The pull-off fuse cover of a switch pole consists of a polycarbonate frame, a polycarbonate window and this front, joined for good. Depths are measured forward from the rotor's axis, heights from the cover's middle.

- The frame ends at depth 70, where it measures 34.7 × 116 mm outside and 32 × 111.7 mm inside.
- A fuse 32 mm across reaches depth 74.5. The handle hangs over the cover of a fused pole, so the front must stay behind depth 78.2 for that cover to come off.
- The window fills an opening of 23.5 × 34.5 mm in the middle, flush outside, with a flange behind it that measures 27.5 × 38.5 mm and is 1.2 mm thick.
- Marking strips, 7.5 mm high, lie across the front at heights ±32.3.
- A 1.5 mm test probe must reach the live fuse screws, whose 14 mm heads stand at heights ±47. Fingers must not.
- 80,000 a year, for a dry cabinet.

Between the fuse and the handle there are 3.7 mm to share. The front wall is 2 mm thick, from depth 76 to 78, which leaves 1.5 mm over the largest fuse and 0.2 mm in front. Behind the wall, the window's flange takes 1.2 mm of the 1.5 mm and the backing of the channels' notches 0.7 mm, so that 0.3 mm and 0.8 mm remain there.

The piece is a shallow tray in polycarbonate, V0, the same plastic as frame and window, so that ultrasonic welding joins all three. Flat faces don't weld reliably, so this front carries ridges that melt: one all along its rear edge, where that meets the frame, and one on the back of the wall around the window's opening, each 0.5 mm high and 0.6 mm wide at the base. Even if none of the melt ran out of the joints, it would bring the front only 0.14 mm forward (47 mm³ over 330 mm²) and set the window 0.08 mm back (20 mm³ over 248 mm²). That would still leave 0.06 mm in front and 0.22 mm between the window's flange and the largest fuse. Everything opens forwards or backwards, and the mould needs no slides. At top and bottom a lip, 24 mm wide, reaches 2 mm into the frame with 0.1 mm to spare. The lips centre the front in height before it is welded.

The strips lie in channels 0.8 mm deep, open at both sides, with 1.2 mm of wall left under them. They are 7.7 mm high, since 7.5 mm, the same as the strips, would leave no play. The probe holes are 4.8 mm across at heights ±46, over the screw heads. A 1.2 mm bar divides each into two openings 1.8 mm wide: a probe passes, a finger does not.

CAD program (CadQuery, mm):

```python
"""Cover front."""

import cadquery as cq

DRAFT = 0.5
PITCH = 35
WALL = 2
CHANNEL_Z = 32.3
BAND_H = 7.5
CHANNEL_H = BAND_H + 0.2  # play for the strips
COVER_W, COVER_TOP, COVER_SEAM, COVER_FRONT, SEAM_BEVEL = 34.7, 58, 70, 78, 0.4
COVER_END = 1.8
WINDOW_W, WINDOW_H, PROBE_Z, PROBE_D = 23.5, 34.5, 46, 4.8
COVER_ROOF = COVER_TOP - COVER_END
RIDGE_W, RIDGE_H, RIDGE_TIP = 0.6, 0.5, 0.05  # width at the base, height, width at the crest


def front(depth):
    """Workplane that faces the front, at the given depth."""
    return cq.Workplane("XZ", origin=(0, -depth, 0))


def rounded(w, h, r):
    return cq.Sketch().rect(w, h).vertices().fillet(r)


def ridge(depth, w, h):
    """Ridge that melts in welding; it stands out backwards from the given depth, along a rectangle."""
    outside, inside = (
        front(depth - RIDGE_H)
        .rect(w + way * RIDGE_TIP, h + way * RIDGE_TIP)
        .workplane(offset=RIDGE_H)
        .rect(w + way * RIDGE_W, h + way * RIDGE_W)
        .loft(ruled=True)
        for way in (1, -1)
    )
    return outside.cut(inside)


floor, lip = COVER_FRONT - WALL, COVER_ROOF - 0.45

part = (
    front(COVER_SEAM)
    .placeSketch(rounded(COVER_W, 2 * COVER_TOP, 1.3))
    .extrude(COVER_FRONT - COVER_SEAM, taper=DRAFT)
)
part = part.faces("<Y").edges().fillet(1)
part = part.faces(">Y").edges().chamfer(SEAM_BEVEL)

# lips that find the cover
lips = front(COVER_SEAM - 2).pushPoints([(0, lip - 1), (0, 1 - lip)]).rect(24, 2).extrude(2)
pocket = (
    front(COVER_SEAM - 2)
    .placeSketch(rounded(COVER_W - 3.2, 2 * (lip - 1.1), 1))
    .extrude(floor - COVER_SEAM + 2, taper=DRAFT)
)
part = part.union(lips).cut(pocket)

# label channels
channels = (
    front(COVER_FRONT - 0.8)
    .pushPoints([(0, CHANNEL_Z), (0, -CHANNEL_Z)])
    .rect(PITCH, CHANNEL_H)
    .extrude(0.8)
)
part = part.cut(channels)

probes = (
    front(floor)
    .pushPoints([(0, PROBE_Z), (0, -PROBE_Z)])
    .circle(PROBE_D / 2)
    .extrude(WALL)
    .cut(front(floor).rect(1.2, 2 * COVER_TOP).extrude(WALL))
)
window = front(floor).placeSketch(rounded(WINDOW_W, WINDOW_H, 0.8)).extrude(WALL)
part = part.cut(probes).cut(window)

for low in (CHANNEL_Z - CHANNEL_H / 2, -CHANNEL_Z - CHANNEL_H / 2):  # the channels' notches are backed, as the fuse's caps lie behind them
    backing = front(floor - 0.7).center(0, low + 0.5).rect(28, 4).extrude(0.7)
    notches = (
        front(floor + 0.5)
        .pushPoints([(-11, low + 0.5), (11, low + 0.5)])
        .rect(3, 1)
        .extrude(WALL - 0.5)
    )
    part = part.union(backing).cut(notches)

# ridges that weld the front to the frame's edge and the window's flange
part = part.union(ridge(COVER_SEAM, COVER_W - 1.7, 2 * COVER_ROOF + 0.3))
part = part.union(ridge(floor, WINDOW_W + 2, WINDOW_H + 2))

result = part
```
